- What it does: hangs a small servo motor in an opening in a robot forearm's side wall, and sets the tension of its belt.
- Datum: motor axis, x along the arm.
- The opening is 66 long and 80 high, its middle 6 below the datum. Across it, centred on the datum, runs a milled seat 105 × 67 with R11 corners, 2 deep, with M4 threads at x ±41, y ±22.
- The motor goes inside the wall, shaft outward, its flange level with the seat: 60 square, pilot Ø50, four M4 clearance holes on Ø70 at 45°.
- The belt runs to an axle 445 mm away, 10° off x. Its pull is up to 120 N, 20 mm outside the seat. Adjustment: nearly 2 mm each way.
- Under a sealed cover, dry.
- 300 per year.

The motor is smaller than the opening, so something must bridge it. A flat plate across the short way does that: 100 mm long over a 66 mm gap, with 17 mm bearing on the seat at each end. I laser cut it from 4 mm S235 and zinc plate it. Aluminium of the same thickness would give weaker threads.

The motor is pulled up from inside by its own screws into four tapped M4 holes, and its pilot sits in a Ø50.2 hole. The outer face then carries no nuts near the belt.

Four slots, 8.5 × 4.5, let the plate slide 2 mm each way. I lay them along the arm, square to the plate, not along the belt. At 10° off, 2 mm of slide still moves the motor 2 × cos 10° = 1.97 mm along the belt. The plate is 5 mm shorter than its seat, so it has room for the whole slide.

CAD program (CadQuery, mm):

```python
"""Bend motor plate."""

import cadquery as cq

CLEAR = {3: 3.4, 4: 4.5, 5: 5.5, 6: 6.6, 8: 9, 10: 11, 12: 13.5, 14: 15.5}

# the servo motor's flange
PILOT = 50
PCD = 70
MOTOR_M = 4

MOTOR_PLATE = 4
LENGTH, WIDTH, CORNER = 100, 64, 10
PLATE_M = 4

result = (
    cq.Workplane("XY")
    .box(LENGTH, WIDTH, MOTOR_PLATE, centered=(True, True, False))
    .edges("|Z")
    .fillet(CORNER)
    .faces(">Z")
    .workplane(origin=(0, 0, MOTOR_PLATE))
    .hole(PILOT + 0.2)
    # Slots along x tension the belt.
    .rarray(2 * 41, 2 * 22, 2, 2)
    .slot2D(CLEAR[PLATE_M] + 4, CLEAR[PLATE_M])
    .cutThruAll()
    # motor screws
    .faces(">Z")
    .workplane(origin=(0, 0, MOTOR_PLATE))
    .polarArray(PCD / 2, 45, 360, 4)
    .hole(MOTOR_M)
)
```
